One arm of a grab's jaw swings on this pin through 30°, all day, in dust and rain.

The fork has two walls, each 32 thick and 60 apart, bored 60 H7. Rolled plate can make it up to 4.4 wider overall. Measure from the outer face of the fork. The arm's bronze bearing is 57 long in all and centred at 62, where a 4 mm gap between its two bushes must receive grease. On the outer face, two stop bars 16 high lie above and below the pin, 62 apart, to keep it from turning.

The arm presses with 135 kN, outward and down. The pin goes in from outside and must stay put without squeezing the fork together. There is 120 free beyond the inner face. Make 100 a year.

Shear is mild: 67.5 kN on each of two sections, the weaker one of 2,760 mm² beside the grease bore, 24 MPa. Bending between the walls gives about 100. What wears the pin is the bronze, so I turn it from 42CrMo4, then induction-harden and grind the shank to 59.95.

The shank is 129 long, 5 more than the fork. A washer and an M48 × 3 nut tighten against its shoulder, so even a fork 4.4 over size isn't squeezed. Steel shims, 60 × 75 and picked at assembly, fill the room between fork and washer, all but 0.5 of float. A short step of 51.5 centres the washer.

The 90 head has two flats 61 apart, which sit between the stop bars with 0.5 of play a side. Its 50 nose holds the grease nipple in a well 11 deep, safe from knocks. From there a bore leads to a 5 mm cross hole, 64.5 from the head, which overlaps the grease gap by 2 when the arm is centred. It opens upward.

The part in build123d (millimetres):

```python
"""Pivot pin. The head bears on z = 0, and the washer on the shank's shoulder. Grease runs from the sunk nipple to the gap between the bushes."""

from build123d import *

LEAD_IN = 1  # chamfer at the shank's threaded end, which leads it into the fork
EDGE = 0.5  # broken edges of turned pieces and cut plates, for hands and paint
CHEEK_T = 20
CHEEK_GAP = 60
DOUBLER_T = 12
FORK = CHEEK_GAP / 2 + CHEEK_T + DOUBLER_T  # from the fork's middle to its outer face
PIVOT_D, PIVOT_PLAY = 60, 0.05
PIVOT_HEAD_D, PIVOT_HEAD_T, PIVOT_FLATS, PIVOT_NOSE_D, PIVOT_NOSE = 90, 14, 61, 50, 18
SHANK_OVER = 5
PIVOT_SHANK, PIVOT_L = 2 * FORK + SHANK_OVER, 195
PIVOT_PILOT_D, PIVOT_PILOT = 51.5, 3  # centres the washer on the shoulder
PIVOT_M = 48
PIVOT_RELIEF_D = 43.6
PIVOT_RELIEF = 5
NOSE_EDGE, UNDERCUT = 2, (0.4, 3)  # chamfer of a pin's nose; depth and width of the grinding relief under its head
NIPPLE_WELL_D, NIPPLE_WELL = 25, 11
GREASE_D, GREASE_AT = 5, PIVOT_SHANK / 2
GREASE_NIPPLE_D = 10  # thread, major diameter
NIPPLE_M = GREASE_NIPPLE_D
NIPPLE_PITCH = 1
NIPPLE_TAP = 8
UNDER = (Align.CENTER, Align.CENTER, Align.MAX)


def half_section(*points):
    """The outline (radius, z) of a turned piece."""
    with BuildSketch(Plane.XZ) as section:
        Polygon(*points, align=None)
    return section.sketch


def groove(inner, outer, start, width):
    """Half section of a ring or groove between two diameters."""
    return half_section((inner / 2, start), (outer / 2, start), (outer / 2, start + width), (inner / 2, start + width))


shank, pilot, thread, relief, nose = (PIVOT_D - PIVOT_PLAY) / 2, PIVOT_PILOT_D / 2, PIVOT_M / 2, PIVOT_RELIEF_D / 2, PIVOT_NOSE_D / 2
top, lead, neck = PIVOT_HEAD_T + PIVOT_NOSE, thread - relief, -PIVOT_SHANK - PIVOT_PILOT
with BuildPart() as pin:
    revolve(half_section((0, -PIVOT_L), (relief, -PIVOT_L), (thread, lead - PIVOT_L), (thread, neck - PIVOT_RELIEF), (relief, neck - PIVOT_RELIEF), (relief, neck), (pilot, neck),
                         (pilot, -PIVOT_SHANK), (shank - LEAD_IN, -PIVOT_SHANK), (shank, LEAD_IN - PIVOT_SHANK), (shank, 0), (PIVOT_HEAD_D / 2, 0), (PIVOT_HEAD_D / 2, PIVOT_HEAD_T),
                         (nose, PIVOT_HEAD_T), (nose, top - NOSE_EDGE), (nose - NOSE_EDGE, top), (0, top)), Axis.Z)
    revolve(groove(2 * (shank - UNDERCUT[0]), PIVOT_HEAD_D, -UNDERCUT[1], UNDERCUT[1]), Axis.Z, mode=Mode.SUBTRACT)
    Box(PIVOT_HEAD_D + 2, PIVOT_FLATS, 3 * PIVOT_L, mode=Mode.INTERSECT)
    chamfer(pin.faces().filter_by(Plane.XY).sort_by(Axis.Z)[-2].outer_wire().edges(), EDGE)
    with Locations((0, 0, top)):
        CounterSinkHole(NIPPLE_WELL_D / 2, NIPPLE_WELL_D / 2 + EDGE, NIPPLE_WELL, 90)
        Hole(NIPPLE_M / 2, NIPPLE_WELL + NIPPLE_TAP)
        Hole((NIPPLE_M - NIPPLE_PITCH) / 2, top + GREASE_AT + GREASE_D)
    with Locations(Plane.XZ):
        with Locations((0, -GREASE_AT)):
            Cylinder(GREASE_D / 2, PIVOT_D, align=UNDER, mode=Mode.SUBTRACT)

result = pin.part
```
